- Carries a soft bumper at the end of a slider's travel, and is the hard stop behind it.
- Datum: the housing face that it stands on, which has an M4 thread 8 deep.
- The bumper is a urethane sleeve, 10 across and 9 long, with a 3.9 bore. It has to stay on without glue.
- The moving table meets the bumper 33 from the datum. After 3 mm of squeeze it must land on the post itself.
- Load up to 1.75 kN along the axis.
- A nut flange passes 6.3 from the post's axis.
- 12,000 a year, four in each slider.

The bumper's seat comes at 33 - 9 = 24 mm and the hard tip at 33 - 3 = 30 mm, which fixes both lengths.

Hexagon bar, 10 across flats, gives a spanner grip without any milling. Its corners reach 5.8 mm from the axis and clear the nut flange. Both ends are turned: a 7 mm M4 stud with a relief at its root, so the hexagon seats flat on the housing, and a 4 mm tip for the sleeve. A 4.8 mm barb on the tip stretches the 3.9 mm bore and holds the sleeve on.

The load goes through the hexagon's face and not the thread. At the tip's end face, 3.4 mm across inside its chamfer, even the full load gives 1,750 / 9.08 = 193 MPa, which free-cutting steel bears, though it may mark the table's softer aluminium. Zinc plating keeps rust off.

The model, in CadQuery:

```python
"""Stop post."""

import math

import cadquery as cq

STROKE, OVERRUN = 600, 3
TRAVEL = STROKE + 2 * OVERRUN
LEAD_IN = 0.5
BODY_L = 778
TABLE_L = 106
TABLE_X = (BODY_L + TRAVEL) / 2  # against the drive-end bumper
POST_AF, STUD_L, STUD_RELIEF = 10, 7, (3, 2)
BUMPER_L = 9
BUMPER_GIVE = 3
POST_TIP_D, POST_TIP_L, BARB_D, BARB_Z, BARB_L, POST_NOSE_D = 4, BUMPER_L - BUMPER_GIVE, 4.8, 2, 1.5, 3.8
POST_L = BODY_L - TABLE_X - TABLE_L / 2 - BUMPER_L


def turned(profile):
    """A solid of revolution about Z from (radius, z) points."""
    return cq.Workplane("XZ").polyline(profile).close().revolve(360, (0, 0, 0), (0, 1, 0))


def post_profile():
    """Radius and z of the stop post's turned ends: the M4 stud, and the barbed tip that takes the bumper."""
    relief_d, relief_l = STUD_RELIEF
    stud = [(1.5, -STUD_L), (2, LEAD_IN - STUD_L), (2, -relief_l), (relief_d / 2, -relief_l), (relief_d / 2, 0)]
    barb, top, nose = POST_L + BARB_Z, POST_L + POST_TIP_L, POST_NOSE_D / 2
    tip = [(POST_TIP_D / 2, POST_L), (POST_TIP_D / 2, barb), (BARB_D / 2, barb), (nose, barb + BARB_L), (nose, top - 0.2), (nose - 0.2, top)]
    return stud, tip


stud, tip = post_profile()
result = (
    cq.Workplane("XY")
    .polygon(6, POST_AF / math.cos(math.pi / 6))
    .extrude(POST_L)
    .union(turned([(0, -STUD_L), *stud, *tip, (0, POST_L + POST_TIP_L)]))
)
```
